- A folding arm 104 mm long must click in at two positions, half a turn apart, and turn under friction between them. This cam turns with the arm and moves along the hinge axis.
- Datum: the face on which the disc springs press. They are 12.5 mm outside and 6.2 mm inside, and push with 240 N, or 293 N when lifted by 0.25 mm.
- Hinge pin: 6 mm, fixed. The arm also needs radial guidance from the cam here.
- Opposite: a fixed cam, 12.6 mm across, its flat face at 1.7 mm when clicked in. A straight ridge crosses it, along the arm when clicked in, 0.35 mm high, with 20° flanks, 1.1 mm wide at its tip.
- Arm: glass-filled nylon, with a round well 16 mm across and a 6.1 mm hole for the pin in its floor. Two opposite slots, 3.06 mm wide, lie across the arm's length; they start 6.7 mm from the axis and end at 8.05 mm.
- Torque through the cam at the click: about 0.8 N m. Greased, indoors.
- 40,000 a year.

The cam needs hard ramps, a sliding bore and two ears in a piece under 16 mm wide. Metal injection moulding forms them together, and 420 stainless hardens against wear from the ridge.

The body is 13 mm across and 1.6 mm thick, so the flat faces stay 0.1 mm apart when clicked in. One straight notch, 2.5 mm wide at the face and 0.35 mm deep, crosses the whole diameter and serves both positions. The ridge enters by only 0.25 mm, so it rests on both 20° flanks, not on the notch's floor. That takes out play.

Two 3 mm ears reach to 7.85 mm from the axis. With 0.03 mm on each side, the arm can rock by about 0.2° each way. At 0.8 N m each ear carries 800 / (2 × 7.3) = 55 N, or about 30 MPa on the nylon.

The 6.08 mm bore slides on the pin and guides the arm along its length, with 0.04 + 0.03 = 0.07 mm of play each way. Across the arm the cam as drawn misses the guidance it should give: the ears' ends have 0.2 mm of room, so the play there is 0.24 mm, and the arm relies on its own hole on the pin and on the discs, which press it flat. The ears must reach to 7.98 mm instead of 7.85 mm: that leaves 0.07 mm of room at each end, and 0.04 + 0.07 = 0.11 mm of play each way.

CAD program (build123d, mm):

```python
"""Notched cam."""

import functools
import math
from build123d import *

HINGE_D = 6
CAM_D, CAM_T, CAM_GAP = 13, 1.6, 0.1  # the faces stay apart, so that the ridge sits on both its flanks
CAM_LIFT, CAM_RAMP, NOTCH_W = 0.25, 20, 2.5
EAR_W = 3
EAR_R = 7.85


def tan(degrees):
    return math.tan(math.radians(degrees))


def outline(points, plane=Plane.XY):
    """A closed outline; a third number rounds that corner."""
    with BuildSketch() as sketch:
        Polygon(*[p[:2] for p in points], align=None)
        for x, y, radius in (p for p in points if len(p) == 3):
            fillet(sketch.vertices().sort_by_distance((x, y, 0))[0], radius)
    return plane * sketch.sketch


def mirrored(right):
    return [*right, *[(-x, *rest) for x, *rest in reversed(right)]]


def cam_ridge(face, low, high, reach, mode):
    """The ridge of one cam and the notch of the other, along the arm: between two heights above the notched cam's face."""
    flank = [(NOTCH_W / 2 + z / tan(CAM_RAMP), face + z) for z in (low, high)]
    return extrude(outline(mirrored(flank), Plane.XZ), reach, both=True, mode=mode)


@functools.cache
def make_notched_cam():
    with BuildPart() as cam:
        with BuildSketch():
            Rectangle(2 * EAR_R, EAR_W)
            Circle(CAM_D / 2)
        extrude(amount=CAM_T)
        cam_ridge(CAM_T, -CAM_LIFT - CAM_GAP, 0, CAM_D, Mode.SUBTRACT)
        Hole(HINGE_D / 2 + 0.04)
    return cam.part


result = make_notched_cam()
```
